A robot's last joint needs a piece that connects it to the tool flange and closes the room of a small circuit board.

- Datum z = 0: the shoulder on the joint's side, with the joint at +z. Sizes in mm.
- Joint: its spigot is 38 across and its rim 57, touching at z = 4.5. A V clamp, 72 outside, starts at z = 0.15 and hooks under this part's rim at z = 2.5; it needs a root of 51. Three 3 x 8 dowels on a 44.5 circle at 30°, 150° and 255° stand 3.5 proud.
- Tool flange: face at z = -9.5, 76 across, with a spigot 56 across and 2 high. It has eight M3 threads on a 64 circle, from 22.5°.
- Leads pass through the middle.
- Load: 34 N m peak, as torque or tilt.
- 500 a year, handled daily.

The clamp lies only 0.15 mm above the shoulder, right over the circle of the flange's screws. So the screws must go in from the joint's side and disappear completely before the clamp is fitted.

I turn the part from 6061 tube, 76 mm across and 14 mm high, then drill and anodise it.

- Eight counterbores, 6.5 mm wide and 3.5 mm deep, sink the M3 heads 0.5 mm below the shoulder. They pass the 57 mm rim by 0.25 mm and leave 2.75 mm of metal outside.
- At about 2 kN a screw, the joint holds 8 × 2,000 × 0.15 × 0.032 = 77 N m by friction, twice the peak.
- The rim is 2 mm thick over a 51 mm root, for the clamp's jaw.
- A 38 mm bore centres the joint and passes the leads.
- Below, a 56 mm recess, 2.3 mm deep, centres the flange and leaves its 2 mm spigot 0.3 mm of air.
- Three reamed holes, 5 mm deep, hold the dowels.

The 76 mm edge at the shoulder lies outside the clamp, where hands reach it daily, and a plain turned corner would be sharp there. So it has a 0.3 mm chamfer, like the outer edge at the flange, which leaves 2.45 mm of flat shoulder outside the counterbores.

The part in FreeCAD (millimetres):

```python
"""Tool body. The shoulder, z = 0 in the brief, lies at z = -54 here; the joint is at +z in both."""

import math

import FreeCAD as App
import Part
from FreeCAD import Vector

neck = 76
nose = -44.5
seam = 9.5
vee = 57
vee_root = 51
seam_face = 4.5
seam_dowel = (3, 8)
dowel_circle = 44.5
dowel_angles = (30, 150, 255)
pilot = 38
JAW_Z = 2.5
DOWEL_PROUD = 3.5
SPIGOT = 2
BREAK = 0.5
seat = nose - seam
TOOL_SEAM = -63.5
TOOL_SPIGOT = 56
TOOL_CIRCLE = 64
TOOL_SCREW = (3, 12)
TOOL_HEADS = -57.5
TOOL_COUNTERBORE = 6.5  # DIN 974-1 for M3
CLEAR = {2: 2.4, 2.5: 2.9, 3: 3.4, 4: 4.5, 6: 6.6}


def polar(d, angle, z=0):
    return Vector(d / 2 * math.cos(math.radians(angle)), d / 2 * math.sin(math.radians(angle)), z)


def spaced(count, first=0):
    return [first + 360 * k / count for k in range(count)]


def chamfered(profile):
    """Diameter and z of each corner of a turned profile; a third number breaks that corner."""
    points = []
    for before, (d, z, *cut), after in zip(profile[-1:] + profile[:-1], profile, profile[1:] + profile[:1]):
        for other in (before, after) if cut else ():
            way = Vector((other[0] - d) / 2, 0, other[1] - z).normalize() * cut[0]
            points.append((round(d + 2 * way.x, 4), round(z + way.z, 4)))
        points += [] if cut else [(d, z)]
    return points


def turned(profile):
    points = [Vector(d / 2, 0, z) for d, z in chamfered(profile)]
    section = Part.Face(Part.makePolygon(points + points[:1]))
    return section.revolve(Vector(0, 0, 0), Vector(0, 0, 1), 360)


def socket_profile():
    """The rim that an output flange is clamped to, standing on its shoulder."""
    return [
        (vee_root, seat),
        (vee_root, seat + JAW_Z),
        (vee, seat + JAW_Z),
        (vee, seat + seam_face, 0.3),
        (pilot, seat + seam_face, BREAK),
    ]


def socket_holes():
    """They lie unevenly, so that a seam goes together one way only."""
    d, long = seam_dowel
    drill = d - 0.2
    top = seat + seam_face
    reamed_z = top - (long - DOWEL_PROUD + 0.5)
    drilled_z = reamed_z - 0.5
    hole = turned([
        (0, top + 0.05),
        (d, top + 0.05),
        (d, reamed_z),
        (drill, reamed_z),
        (drill, drilled_z),
        (0, drilled_z - 0.3 * drill),
    ])
    return [hole.translated(polar(dowel_circle, a)) for a in dowel_angles]


def tool_body_profile():
    return [
        (neck, TOOL_SEAM, 0.3),
        (neck, seat, 0.3),
        *socket_profile(),
        (pilot, TOOL_SEAM + SPIGOT + 0.3),
        (TOOL_SPIGOT, TOOL_SEAM + SPIGOT + 0.3),
        (TOOL_SPIGOT, TOOL_SEAM, 0.3),
    ]


def tool_body_holes():
    d = CLEAR[TOOL_SCREW[0]]
    hole = turned([
        (0, seat + 0.05),
        (TOOL_COUNTERBORE, seat + 0.05),
        (TOOL_COUNTERBORE, TOOL_HEADS),
        (d, TOOL_HEADS),
        (d, TOOL_SEAM - 1),
        (0, TOOL_SEAM - 1),
    ])
    return socket_holes() + [hole.translated(polar(TOOL_CIRCLE, a)) for a in spaced(8, 22.5)]


profile = tool_body_profile()
holes = tool_body_holes()

result = turned(profile).cut(holes)
Part.show(result)
```
